The screw and rails in a robot's beam need a front that hides them and keeps drips off over the full 620 mm, while the carriage runs past; it isn't a handhold. Take the beam's centre and the front of the carriage's floor as datum: support exists only at the ends, on four M4 posts at ±302 mm along and ±26 mm up, which end 1 mm ahead of that floor. The carriage reaches round above and below with walls whose inner faces are at ±46 mm, and the head it carries closes the space 5 mm ahead of the floor, so everything must fit inside that moving loop, 150 times a year. The carriage's ends come no further than ±291.5 mm, or ±297 mm when a run into a buffer squeezes it, so the loop never reaches the posts or the screw heads over them.

The carriage encircles this piece, so the loop sets its section: 90 mm high leaves 1 mm to each wall, and 3 mm thick leaves 1 mm behind and 1 mm in front, less the coating.

It also has to be straight over 620 mm. A flat 6063 extrusion, sawn, drilled in a jig and powder coated, gives that with rounded front edges and two fine lines along its face. The only other work is four 4.5 mm holes over the posts.

No support is possible between the ends, because the carriage would hit it. Its own weight acts along the 90 mm height, so it doesn't sag. A push from the front is another matter: about 3 N at the middle bends it by 1 mm, enough to touch a carriage standing there. That is accepted for a cover nobody should lean on.

CAD program (build123d, mm):

```python
"""Beam front cover. x runs along the beam from its centre, y up and z forward; z = 0 is the cover's back, 1 mm ahead of the carriage's floor."""

from build123d import *

X, Y, Z = Vector(1, 0, 0), Vector(0, 1, 0), Vector(0, 0, 1)
CUT = Mode.SUBTRACT


def grid(xs, ys, zs):
    """Every point with one of these x, y and z."""
    xs, ys, zs = ([v] if isinstance(v, (int, float)) else v for v in (xs, ys, zs))
    return [Vector(x, y, z) for x in xs for y in ys for z in zs]


def pm(half, middle=0):
    """The two places that lie half to either side of the middle."""
    return middle - half, middle + half


CLEARANCE = {3: 3.4, 4: 4.5, 5: 5.5, 6: 6.6, 8: 9.0}
KIT_HALF = 310
END_T = 16
SPACER_V = 26
END_MIDDLE = KIT_HALF - END_T / 2
X_COVER_V, X_COVER_T, X_COVER_LINES = 45, 3, 28


def facing(point, way, x_dir=None):
    """The place at a point whose z axis looks that way."""
    return Location(Plane(point, x_dir=x_dir, z_dir=way))


def rods(d, points, way, length, mode=Mode.ADD):
    """Cylinders that stand on the points and run that way."""
    with Locations(*[facing(p, way) for p in points]):
        Cylinder(d / 2, length, align=(Align.CENTER, Align.CENTER, Align.MIN), mode=mode)


def holes(d, points, face, depth):
    """Holes into the face that looks that way."""
    rods(d, points, -face, depth, CUT)


def outline(*corners):
    """A sketch from its corners: (a, b), or (a, b, radius) where it is rounded."""
    with BuildSketch() as sketch:
        Polygon(*[c[:2] for c in corners], align=None)
        for c in corners:
            if len(c) > 2:
                fillet(sketch.vertices().sort_by_distance((*c[:2], 0))[0], c[2])
    return sketch.sketch


def both_halves(*corners):
    """The corners of a symmetric outline, from those of its right half."""
    return [*corners, *[(-c[0], *c[1:]) for c in reversed(corners)]]


def prism(sketch, axis, start, end, mode=Mode.ADD):
    """Extrudes a sketch along X (drawn in y, z), Y (drawn in x, z) or Z (drawn in x, y)."""
    plane = Plane.YZ.offset(start) if axis == X else Plane.XZ.offset(-start) if axis == Y else Plane.XY.offset(start)
    extrude(plane * sketch, end - start, dir=axis, mode=mode)


def beam_cover_section():
    """A flat extrusion with two fine lines."""
    line = [(X_COVER_LINES + 0.6, X_COVER_T), (X_COVER_LINES, X_COVER_T - 0.5), (X_COVER_LINES - 0.6, X_COVER_T)]
    return outline(*both_halves((X_COVER_V, 0, 0.5), (X_COVER_V, X_COVER_T, 2), *[(v + 2, w) for v, w in line]))


X_COVER_SCREWS = grid(pm(END_MIDDLE), pm(SPACER_V), 0)

with BuildPart() as cover:
    prism(beam_cover_section(), X, -KIT_HALF, KIT_HALF)
    holes(CLEARANCE[4], X_COVER_SCREWS, -Z, X_COVER_T)

result = cover.part
```
